Please design the gear that turns a pick robot's tool.

- Rack: module 1, 20 degree pressure angle, 8 mm high. It must turn the tool half a turn in 69 mm of travel.
- Spindle: aluminium, with a 14 mm neck that rises 20 mm from a 17 mm shoulder. The rack's underside is level with this shoulder.
- Room: a bore of 48 mm around the gear for the first 9 mm above the shoulder, then one of 26 mm.
- Torque at the tool: 1 N m, reversing many times a minute. The gear may not slip on the spindle.
- Life is dry apart from a little grease.

One per robot, 60 robots a year.

Half a turn in 69 mm sets a pitch radius of 69/π = 22 mm, so module 1 gives 44 teeth and a tip diameter of 46 mm. That fits the 48 mm bore.

The tooth force is 1 N m / 22 mm = 45 N. Over an 8 mm face the root stress is only about 14 MPa, so wear and not strength picks the material: 42CrMo4. The blank is turned and the teeth are hobbed, which needs only a standard cutter.

Above the teeth a 24 mm hub rises 10 mm through the 26 mm bore. A 4 mm cross hole in it takes a spring pin through the neck. The pin springs tight in its hole, so it holds against reversing torque without play. The teeth are thinned for 0.04 mm of backlash, and the 14 mm bore is chamfered at both ends.

CAD program (FreeCAD, mm):

```python
"""Pinion."""

import math
import FreeCAD as App
import Part
from FreeCAD import Vector

MODULE, PINION_TEETH = 1, 44  # the rack and pinion that turn the tool
PITCH_R = MODULE * PINION_TEETH / 2
LEAD_IN = 0.5
RACK_T = 8
PRESSURE_ANGLE, BACKLASH, PINION_HUB, PINION_HUB_L = 20, 0.04, 24, 10  # the rack is pushed into mesh before its screws are tightened
SPINDLE_NECK = 14
SPINDLE_PIN = 4


def polar(r, angle):
    return Vector(r * math.cos(math.radians(angle)), r * math.sin(math.radians(angle)), 0)


def chamfered(corners):
    """Corners (diameter, z) of a round piece's outline; a third number chamfers that corner."""
    out = []
    for k, (d, z, *size) in enumerate(corners):
        for other in (corners[k - 1], corners[(k + 1) % len(corners)]) if size else ():
            share = size[0] / math.hypot((other[0] - d) / 2, other[1] - z)
            out.append((d + (other[0] - d) * share, z + (other[1] - z) * share))
        out += [] if size else [(d, z)]
    return out


def half_section(corners):
    points = [Vector(d / 2, 0, z) for d, z in chamfered(corners)]
    return Part.Face(Part.makePolygon(points + points[:1]))


PINION_L, PINION_PIN_Z = RACK_T + PINION_HUB_L, RACK_T + PINION_HUB_L / 2
PINION_OUTSIDE = [(2 * (PITCH_R + MODULE), 0), (2 * (PITCH_R + MODULE), RACK_T), (PINION_HUB, RACK_T), (PINION_HUB, PINION_L, LEAD_IN)]
PINION_INSIDE = [(SPINDLE_NECK, PINION_L, 0.3), (SPINDLE_NECK, 0, 0.3)]


def half_gap(r):
    """Half of the angle between two involute flanks of the pinion, at that radius."""
    pressure = math.radians(PRESSURE_ANGLE)
    here = math.acos(PITCH_R * math.cos(pressure) / r)
    return math.degrees((math.pi * MODULE / 2 + BACKLASH) / (2 * PITCH_R) + math.tan(here) - here - math.tan(pressure) + pressure)


root, beyond = PITCH_R - 1.25 * MODULE, PITCH_R + 1.1 * MODULE
flanks = [[polar(r, s * half_gap(r)) for r in (root, PITCH_R, beyond)] for s in (-1, 1)]
outline = Part.Wire([
    Part.Arc(*flanks[0]).toShape(),
    Part.makeLine(flanks[0][2], flanks[1][2]),
    Part.Arc(*reversed(flanks[1])).toShape(),
    Part.makeLine(flanks[1][0], flanks[0][0]),
])
gap = Part.Face(outline).extrude(Vector(0, 0, RACK_T))
gaps = [gap.rotated(Vector(0, 0, 0), Vector(0, 0, 1), (k + 0.5) * 360 / PINION_TEETH) for k in range(PINION_TEETH)]

pinion = half_section(PINION_OUTSIDE + PINION_INSIDE).revolve(Vector(0, 0, 0), Vector(0, 0, 1), 360)
pinion = pinion.cut(gaps)
pin_hole = Part.makeCylinder(SPINDLE_PIN / 2, 2 * PINION_HUB, Vector(-PINION_HUB, 0, PINION_PIN_Z), Vector(1, 0, 0))
pinion = pinion.cut(pin_hole).removeSplitter()

result = pinion
Part.show(result)
```
